- A locking pawl has to swing freely on a screw that is done up tight. This part makes that possible.
- Datum: the face of the block that the pivot stands on, which has an M5 thread.
- Pawl: 12 mm thick, bore Ø8. To line up with its toothed wheel, it must run from 1 mm to 13 mm above the datum.
- An M5 screw with a standard washer, Ø10 outside, closes the pivot from the top.
- Motion: 9° swings, only when the lock sets or is cocked. No regular oiling; sawdust in the air.
- Worst load: about 770 N across the pivot, when the lock catches a falling arm.
- Four a year.

The screw must clamp something other than the pawl, so the bush is slightly longer than the pawl needs. It is 13.1 mm long: a 0.9 mm collar, the pawl's 12 mm and 0.2 mm of play. The screw tightens on the bush, and the pawl keeps 0.1 mm free on each side when centred.

The collar is Ø12 and sets the pawl 1 mm off the block, which saves a loose shim. At the top the washer overlaps the bore by 1 mm all round and keeps the pawl on.

The body is Ø7.95 in the 8 mm bore, and a 5.2 mm hole takes the M5 screw. In a catch the pressure is 770 / (7.95 × 12) = 8 MPa, which is light for phosphor bronze. Bronze also runs against a steel pawl with little oil. It is turned from bar, with a 0.3 mm chamfer to lead the pawl on.

The part in FreeCAD (millimetres):

```python
"""Pawl bush."""

import FreeCAD as App
import Part
from FreeCAD import Vector

WHEEL_W = 12
PAWL_BORE = 8
PAWL_PLAY = 0.2
BUSH_COLLAR = 12
BUSH_BORE = 5.2


def turned(profile):
    face = Part.Face(Part.makePolygon([Vector(r, 0, z) for r, z in profile + profile[:1]]))
    return face.revolve(Vector(0, 0, 0), Vector(0, 0, 1), 360)


BUSH_R, BUSH_FOOT = PAWL_BORE / 2 - 0.025, 1 - PAWL_PLAY / 2
BUSH_L = BUSH_FOOT + WHEEL_W + PAWL_PLAY
BUSH_PROFILE = [(BUSH_COLLAR / 2, 0), (BUSH_COLLAR / 2, BUSH_FOOT), (BUSH_R, BUSH_FOOT), (BUSH_R, BUSH_L - 0.3), (BUSH_R - 0.3, BUSH_L)]

bush = turned([(BUSH_BORE / 2, 0), *BUSH_PROFILE, (BUSH_BORE / 2, BUSH_L)])

result = bush
Part.show(result)
```
